Between the port wing and the body of an unmanned aircraft is a gap. Its front part, 19 to 31 mm wide, needs a smooth cover, fixed to the body. Sizes in mm: x from the middle plane, y from the nose tip, z from the ground.

- Wing root: a flat end face, at x 277 at the leading edge (y 1930, z 925) and x 289 at y 2250; top about z 1011 near y 2160; underside about z 880.
- Body side: nearly upright, at x 258.
- The next cover begins at y 2250.
- The wing's tongue slides through sideways. It fills y 2194 to 2214 and stands 92 high about z 942.
- A body panel, whose lower edge is at z 990, must lift straight up past the cover.
- It carries only air load, at up to 190 km/h, in sun and rain.
- 20 a year are needed.

This is a double-curved shell with a different outline at each end and no structural load. Twenty a year don't pay for a mould, so I print it in PA12 powder, which needs no supports inside the hollow. Bare PA12 yellows and turns brittle in the sun, so the outside gets a coat of UV-resistant paint before the cover is fitted. The edge that is glued to the body is masked, so that the glue grips the PA12 itself and not the paint.

The outer end repeats the wing's root section and is closed by a 3 mm web, which gives the wing a face to meet. From there the nose sweeps forward by about 4 mm to the body, which softens the corner a little. The walls are 2.2 mm. The inner end is open and cut to the body's side with room for glue.

The tongue's slot is 24 x 96 mm, 2 mm clear all round, so the wing can be slid in without touching. Above z 989 the inner edge is cut back upright, at x 254.5, to leave 0.6 mm beside the removable panel's lower edge. Further up the panel leans inward, so the slit widens to about 6 mm at the top of the cover. Left open, it would let in rain and air. The cover can't follow the panel's lean, since the panel's lower edge must pass it on the way up. So from y 2000 back the slit is closed before flight with self-adhesive sealing tape, 25 mm wide, which leaves over 9 mm to stick on each side. It is pressed down round the panel's screw heads where it meets them. The slit goes on over the next cover to about y 2415, and the two covers are open to each other inside, so that cover's designer is asked to let the tape run on to y 2430. The tape is peeled off before the panel is lifted, and renewed afterwards.

The part in build123d (millimetres):

```python
"""Port front wing fairing, painted outside against the sun."""

import math
from bisect import bisect
from functools import cache
from itertools import accumulate, pairwise
from typing import NamedTuple
from build123d import *

SPINE_WALL = 1
THIN_PLY = 4
BOND = 0.1  # glue line
HULL = [(0.3, 8, 0, 749, 756, 753, 2, 2), (4, 26, 0, 738, 764, 753, 2, 2), (50, 88, 0, 685, 803, 753, 2, 2.1),
        (110, 128, 0, 630, 851, 755, 2, 2.2), (200, 168, 10, 586, 927, 761, 2, 2.3), (310, 200, 30, 561, 1022, 773, 2, 2.4),
        (450, 228, 60, 546, 1126, 792, 2, 2.5), (600, 246, 90, 540, 1198, 814, 2.1, 2.6), (780, 255, 115, 540, 1230, 837, 2.2, 2.7),
        (1000, 258, 135, 544, 1216, 860, 2.3, 2.8), (1270, 258, 152, 560, 1173, 878, 2.5, 2.9), (1500, 258, 165, 587, 1143, 890, 2.8, 3),
        (1750, 258, 172, 617, 1126, 897, 3, 3), (1920, 258, 175, 638, 1122, 900, 3.1, 3), (2170, 258, 175, 648, 1122, 900, 3.1, 3),
        (2500, 258, 175, 648, 1122, 900, 3.1, 3)]
HULL_POINTS = 32
SPINE_JOINT = 2450
HULL_END = 4260
SPINE_EDGE = 990  # the spine panels come down to here
SEAM_GAP = 0.6
SPINE_TOP = -BOND - SPINE_WALL


class Panel(NamedTuple):
    """A wing or tail panel in its own frame: X along the hinge line, Y aft of it, Z up from the chord."""
    length: float
    nose: tuple  # Y of the leading edge at root and tip
    tail: tuple  # Y of the trailing edge
    flanks: tuple  # upper and lower side, in chords: rise of the nose, place of the shoulder, start of the flat, slope of the flat
    shroud: float  # the skins end this far ahead of the hinge line
    ribs: tuple
    moving: tuple  # bays that hold a control surface
    servo: float  # Y of the servos' shafts
    pushrod: float  # between the balls
    wall: float  # of the fixed skins
    rib: float  # thickness of the ribs
    liners: tuple = ()  # under the upper and the lower skin: foam core, inner face, and the share of the nose's curve at which they begin
    lap: tuple = ()  # the strip inside the leading edge: the shares of the curves above and below that it covers, and its thickness


WING = Panel(3370, (-628, -410), (162, 162), ((0.066, 0.2, 0.6, 12), (0.04, 0.09, 0.3, 4)), 10,
             (2, 240, 818, 1396, 1974, 2552, 3130, 3368), (1, 2, 4, 5), -170, 180, 0.25, THIN_PLY, ((5, 0.1, 0.25), (3, 0.1, 0.3)), (1 / 12, 2 / 12, 0.4))
WING_ROOT, WING_SWEEP, DIHEDRAL, INCIDENCE = (300, 2558, 909), 2.1, 1.05, 1.5
WING_FAIRING = [(-0.5, -628, 162, 1), (-25, -634, 190, 0.98), (-50, -648, 290, 0.92), (-80, -670, 460, 0.84)]  # X, leading edge, trailing edge, thickness
WING_FAIRING_SPLITS = (1850, 2250, 2550, 2900)
FAIRING_WALL = 2.2
SPAR_ROOT = (291, 2194, 942)
TONGUE_T = 20
DRAG_Y = 2514.5
DRAG_Z = 925
DRAG_TONGUE = (30, 6)
WING_LOOM = (2330, 938)  # y, z of the loom's way through the root
PLUG_D = 16


def sin(degrees):
    return math.sin(math.radians(degrees))


def cos(degrees):
    return math.cos(math.radians(degrees))


def tan(degrees):
    return math.tan(math.radians(degrees))


def between(ends, share):
    return ends[0] + (ends[1] - ends[0]) * share


def block(x, y, z):
    """A box between two values on each axis."""
    return Solid.make_box(x[1] - x[0], y[1] - y[0], z[1] - z[0], Plane((x[0], y[0], z[0])))


def rod(start, end, d):
    """A cylinder between two points."""
    start, end = Vector(start), Vector(end)
    return Solid.make_cylinder(d / 2, (end - start).length, Plane(start, z_dir=end - start))


def curve(points):
    return Edge.make_spline(points, parameters=list(range(len(points))))


def closed(*runs):
    """A wire through the runs in turn: a list of points is a spline, a single point a corner."""
    ends = [(run[0], run[-1]) if isinstance(run, list) else (run, run) for run in runs]
    edges = []
    for run, (_, last), (first, _) in zip(runs, ends, ends[1:] + ends[:1]):
        if isinstance(run, list):
            edges.append(curve(run))
        if (Vector(last) - Vector(first)).length > 1e-6:
            edges.append(Edge.make_line(last, first))
    return Wire(edges)


def blend(keys, rows, key):
    """The row at key, on curves that pass through all rows and never overshoot them."""
    k = min(max(bisect(keys, key) - 1, 0), len(keys) - 2)
    h = keys[k + 1] - keys[k]
    t = min((key - keys[k]) / h, 1)

    def rate(i, column):
        i = min(max(i, 0), len(keys) - 2)
        return (rows[i + 1][column] - rows[i][column]) / (keys[i + 1] - keys[i])

    def slope(i, column):
        p, q = rate(i - 1, column), rate(i, column)
        return 2 * p * q / (p + q) if p * q > 0 else 0

    return [(1 + 2 * t) * (1 - t) ** 2 * a + t * (1 - t) ** 2 * h * slope(k, c) + t * t * (3 - 2 * t) * b + t * t * (t - 1) * h * slope(k + 1, c)
            for c, (a, b) in enumerate(zip(rows[k], rows[k + 1]))]


@cache
def hull_row(y):
    return blend([math.sqrt(row[0]) for row in HULL], [row[1:] for row in HULL], math.sqrt(max(y, 0.01)))


def hull_level(x, y, z):
    """1 on the fuselage's surface, less inside."""
    half, flat, keel, crown, mid, above, below = hull_row(y)
    if z >= mid:
        return ((abs(x) / half) ** above + ((z - mid) / (crown - mid)) ** above) ** (1 / above)
    return ((max(abs(x) - flat, 0) / (half - flat)) ** below + ((mid - z) / (mid - keel)) ** below) ** (1 / below)


def hull_normal(point, e=0.01):
    x, y, z = point
    return Vector(hull_level(x + e, y, z) - hull_level(x - e, y, z), hull_level(x, y + e, z) - hull_level(x, y - e, z),
                  hull_level(x, y, z + e) - hull_level(x, y, z - e)).normalized()


def hull_point(inside, way):
    """Where a line from a point inside meets the surface."""
    inside, way, near, far = Vector(inside), Vector(way).normalized(), 0, 800
    for _ in range(32):
        half = (near + far) / 2
        near, far = (half, far) if hull_level(*(inside + way * half)) < 1 else (near, half)
    return inside + way * near


@cache
def hull_outline(y, count=HULL_POINTS):
    """Even steps round the section at y, from the keel up the port side and back, each with its normal."""
    half, flat, keel, crown, mid, above, below = hull_row(y)
    turns = [45 - 45 * cos(k * 180 / 300) for k in range(301)]
    fine = [(0, keel)] * (flat > 0) + [(flat + (half - flat) * sin(t) ** (2 / below), mid - (mid - keel) * cos(t) ** (2 / below)) for t in turns]
    fine += [(half * cos(t) ** (2 / above), mid + (crown - mid) * sin(t) ** (2 / above)) for t in turns[1:]]
    run = [0, *accumulate(math.dist(a, b) for a, b in pairwise(fine))]
    side = [Vector(0, y, keel)]
    for k in range(1, count):
        i = bisect(run, s := run[-1] * k / count) - 1
        x, z = (between(ends, (s - run[i]) / (run[i + 1] - run[i])) for ends in zip(fine[i], fine[i + 1]))
        side.append(Vector(x, y, z))
    points = [*side, Vector(0, y, crown), *(Vector(-p.X, y, p.Z) for p in side[:0:-1])]
    return [(p, hull_normal(p)) for p in points]


def box_section(y, depth, part="whole"):
    """The section of the parallel body as lines and arcs, depth under the surface: "whole", or its "side" or "top" closed by a chord."""
    outline, count = hull_outline(HULL_END, 2 * HULL_POINTS), 2 * HULL_POINTS
    first, last = {"whole": (-count, count), "side": (-2, count + 2), "top": (22, 2 * count - 22)}[part]
    points = [Vector(0, y - HULL_END, 0) + p - n * depth for p, n in (outline[k] for k in range(first, last + 1))]
    edges = [Edge.make_line(a, c) if (b - a).cross(c - a).length < 0.3 else Edge.make_three_point_arc(a, b, c)
             for a, b, c in zip(points[::2], points[1::2], points[2::2])]
    return Face(Wire(edges if part == "whole" else [*edges, Edge.make_line(points[-1], points[0])]))


WING_AT = Pos(WING_ROOT) * Rot(0, 0, -WING_SWEEP) * Rot(0, -DIHEDRAL, 0) * Rot(-INCIDENCE, 0, 0)


def spot(place, *point):
    """A point given in the frame of a place."""
    return (place * Pos(*point)).position


def flank(panel, side, nose, tail, depth, thick=1, run=(0, 1)):
    """Points (Y, Z) round the nose of the upper (1) or lower (-1) side, or a run of it, depth under it, and the Z of its flat at any Y."""
    rise, shoulder, flat, slope = panel.flanks[side < 0]
    chord, fall = tail - nose, tan(slope) * thick
    poles = [Vector(nose + u * chord, v * chord) for u, v in ((0, 0), (0, rise * thick), (shoulder, (1 - shoulder) * fall), (flat, (1 - flat) * fall))]
    points = []
    for t in (between(run, k / 12) for k in range(13)):
        point = poles[0] * (1 - t) ** 3 + poles[1] * 3 * t * (1 - t) ** 2 + poles[2] * 3 * t * t * (1 - t) + poles[3] * t ** 3
        along = ((poles[1] - poles[0]) * (1 - t) ** 2 + (poles[2] - poles[1]) * 2 * t * (1 - t) + (poles[3] - poles[2]) * t * t).normalized()
        points.append((point.X + along.Y * depth, side * (point.Y - along.X * depth)))
    return points, lambda y: side * ((tail - y) * fall - depth * math.hypot(1, fall))


def foil(panel, place, nose, tail, depth=0, thick=1, blunt=1):
    """The whole section in the YZ plane of a place, depth under the surface, ending where it is blunt thick."""
    (upper, top), (lower, bottom) = (flank(panel, side, nose, tail, depth, thick) for side in (1, -1))
    end = tail - (blunt - top(tail) + bottom(tail)) / (top(tail - 1) - top(tail) - bottom(tail - 1) + bottom(tail))
    at = lambda p: spot(place, 0, *p)
    return closed([at(p) for p in upper], at((end, top(end))), at((end, bottom(end))), [at(p) for p in lower[::-1]])


def in_root_rib(y, z):
    """Where a line across the fuselage at y, z passes through the wing's root rib."""
    return tuple(spot(WING_AT.inverse(), WING_ROOT[0] + WING.ribs[0] + (y - WING_ROOT[1]) * tan(WING_SWEEP), y, z))[1:]


def lofted(panel, rows, place, depth=0, ruled=False):
    """A smooth body through rows (way along it, leading edge, trailing edge, thickness), depth under its surface."""
    return Solid.make_loft([foil(panel, place(s), nose, tail, depth, thick) for s, nose, tail, thick in rows], ruled=ruled)


def evenly(rows, start, end, count):
    return [(s, *blend([r[0] for r in rows], [r[1:] for r in rows], s)) for s in (between((start, end), k / count) for k in range(count + 1))]


def fairing(panel, rows, at):
    """A hollow root fairing with a web at its outer end, open towards the fuselage."""
    outer, inner = rows[0][0], rows[-1][0]
    place = lambda s: at * Pos(s, 0, 0)
    return lofted(panel, evenly(rows[::-1], inner, outer, 6), place) - lofted(panel, evenly(rows[::-1], inner - 3, outer - 3, 6), place, FAIRING_WALL)


@cache
def wing_fairing():
    edge = hull_point((0, SPINE_JOINT, SPINE_EDGE), (1, 0, 0)).X - SPINE_TOP + SEAM_GAP
    with BuildPart() as part:
        add(fairing(WING, WING_FAIRING, WING_AT))
        add(block((0, edge), (1800, 3100), (SPINE_EDGE - 1, 1100)), mode=Mode.SUBTRACT)  # the spine panel lifts past it; tape closes the slit
        extrude(box_section(1800, -BOND / 2, "side"), amount=1300, dir=(0, 1, 0), mode=Mode.SUBTRACT)
        add(block((270, 320), (SPAR_ROOT[1] - 2, SPAR_ROOT[1] + TONGUE_T + 2), (SPAR_ROOT[2] - 48, SPAR_ROOT[2] + 48)), mode=Mode.SUBTRACT)
        half = DRAG_TONGUE[0] / 2 + 1
        add(block((270, 320), (DRAG_Y - DRAG_TONGUE[1] - 1, DRAG_Y + 1), (DRAG_Z - half, DRAG_Z + half)), mode=Mode.SUBTRACT)
        add(rod(*(spot(WING_AT, x, *in_root_rib(*WING_LOOM)) for x in (-9, 9)), PLUG_D + 2 * BOND), mode=Mode.SUBTRACT)
    return part.part


@cache
def make_wing_fairing(k):
    with BuildPart() as part:
        add(wing_fairing() & block((200, 350), WING_FAIRING_SPLITS[k:k + 2], (800, 1100)))
    return part.part


result = make_wing_fairing(0)
```
